- One of these drives a truck's steering ring from a geared motor; another turns the angle encoder from the same ring.
- Ring: module 3, 85 teeth, 20° pressure angle, 25 mm face. Axes 154.5 mm apart.
- Both shafts are alike: 20 mm diameter, with a seat 26.5 mm long up to a shoulder. A 6 × 6 × 20 key stands 2.5 mm proud.
- Held from the free end by an M6 screw and a washer 30 mm across.
- Torque at the motor: 52 N m, with 102 at peak, both ways.
- Play should be small, since the encoder reads through it.
- Greased, under the truck.
- 600 a year.

The centre distance leaves 2 × 154.5 / 3 - 85 = 18 teeth, just enough to avoid undercut at 20°. The blank is turned and hobbed from 42CrMo4, supplied quenched and tempered.

The pinion is 27 mm wide against the ring's 25, so the ring's face stays covered with 1 mm of error either way. That is also 0.5 mm longer than the shaft's seat, so the washer clamps the gear against the shoulder and not the shaft's end.

The keyway is 6 mm wide and 2.8 deep, which leaves about 10 mm of steel below the tooth roots. At peak the key presses with 102 / 0.010 = 10.2 kN on 20 × 2.5 mm, or 204 MPa, well within this steel.

Teeth are thinned by 0.1 mm. If the ring's are too, play is 0.2 mm, less than 0.1° of steering. One end of the bore has a 0.5 mm chamfer.

CAD program (build123d, mm):

```python
"""Pinion."""

import math
from functools import cache
from build123d import *

SIDES = (-1, 1)  # right, left
MODULE = 3
PINION_TEETH = 18
BACKLASH = 0.2
PINION_W, PINION_BORE, KEY, KEY_DEPTH = 27, 20, 6, 2.8  # DIN 6885
Z = Vector(0, 0, 1)
CUT = Mode.SUBTRACT


def polar(r, degrees):
    return r * math.cos(math.radians(degrees)), r * math.sin(math.radians(degrees))


def path(corners, closed=True):
    """Straight lines through corners (x, y) or (x, y, radius)."""
    points, edges, ends = [Vector(c[0], c[1]) for c in corners], [], []
    for k, (c, p) in enumerate(zip(corners, points)):
        if len(c) < 3:
            ends.append((p, None, p))
            continue
        a, b = (points[k - 1] - p).normalized(), (points[(k + 1) % len(points)] - p).normalized()
        half = math.acos(a.dot(b)) / 2
        back = c[2] / math.tan(half)
        ends.append((p + a * back, p + (a + b).normalized() * (c[2] / math.sin(half) - c[2]), p + b * back))
    for k, (start, middle, end) in enumerate(ends):
        if middle is not None:
            edges.append(Edge.make_three_point_arc(start, middle, end))
        if (closed or k + 1 < len(ends)) and (ends[(k + 1) % len(ends)][0] - end).length > 1e-6:
            edges.append(Edge.make_line(end, ends[(k + 1) % len(ends)][0]))
    return Wire(edges)


def oblong(x0, x1, y0, y1, r=0):
    return [(x, y, r) if r else (x, y) for x, y in ((x0, y0), (x1, y0), (x1, y1), (x0, y1))]


def slab(x0, x1, y0, y1, z0, z1, r=0, mode=Mode.ADD):
    """A block, its upright edges rounded by r."""
    add(Solid.extrude(Pos(0, 0, z0) * Face(path(oblong(x0, x1, y0, y1, r))), Z * (z1 - z0)), mode=mode)


def turned(*profile, at=Location(), mode=Mode.ADD):
    """A body of revolution about z from its half section (radius, z)."""
    add(at * Solid.revolve(Plane.XZ * Face(path(profile)), 360, Axis.Z), mode=mode)


def teeth(count, first):
    """Involute teeth, 20 degrees, the first one centred at that angle."""
    pitch = MODULE * count / 2
    base, root, tip = pitch * math.cos(math.radians(20)), pitch - 1.25 * MODULE, pitch + MODULE
    involute = lambda r: math.tan(a := math.acos(min(base / r, 1))) - a
    half = lambda r: math.degrees((math.pi * MODULE - BACKLASH) / (4 * pitch) + involute(pitch) - involute(r))
    foot = root + MODULE * (0.09 + 5.3 / count)  # where the hob's fillet meets the flank
    corner = math.degrees(1.2 * (foot - root) / root)
    radii = [foot + (tip - foot) * k / 5 for k in range(6)]
    edges = []
    for k in range(count):
        mid, step = first + 360 * k / count, 360 / count
        rising, falling = ([Vector(polar(r, mid + s * half(r))) for r in radii[::-s]] for s in SIDES)
        gap = mid + half(foot), mid + step - half(foot)
        floor = [falling[-1], *(Vector(polar(root, a)) for a in (gap[0] + corner, gap[1] - corner)), Vector(polar(foot, gap[1]))]
        way = floor[2] - floor[1]
        edges += [Edge.make_spline(rising), Edge.make_three_point_arc(rising[-1], polar(tip, mid), falling[0]), Edge.make_spline(falling),
                  Edge.make_tangent_arc(floor[1], -way, floor[0]), Edge.make_line(floor[1], floor[2]), Edge.make_tangent_arc(floor[2], way, floor[3])]
    add(Face(Wire(edges)))


def pinion_section():
    r, tip = PINION_BORE / 2, MODULE * (PINION_TEETH + 2) / 2
    return [(r, 0), (tip, 0), (tip, PINION_W), (r + 0.5, PINION_W), (r, PINION_W - 0.5)]


@cache
def make_pinion():
    with BuildPart() as gear:
        with BuildSketch():
            teeth(PINION_TEETH, 0)
        extrude(amount=PINION_W)
        turned(*((r + 1, z) if r > PINION_BORE else (r, z) for r, z in pinion_section()), mode=Mode.INTERSECT)
        slab(0, PINION_BORE / 2 + KEY_DEPTH, -KEY / 2, KEY / 2, 0, PINION_W, mode=CUT)
    return gear.part


result = make_pinion()
```
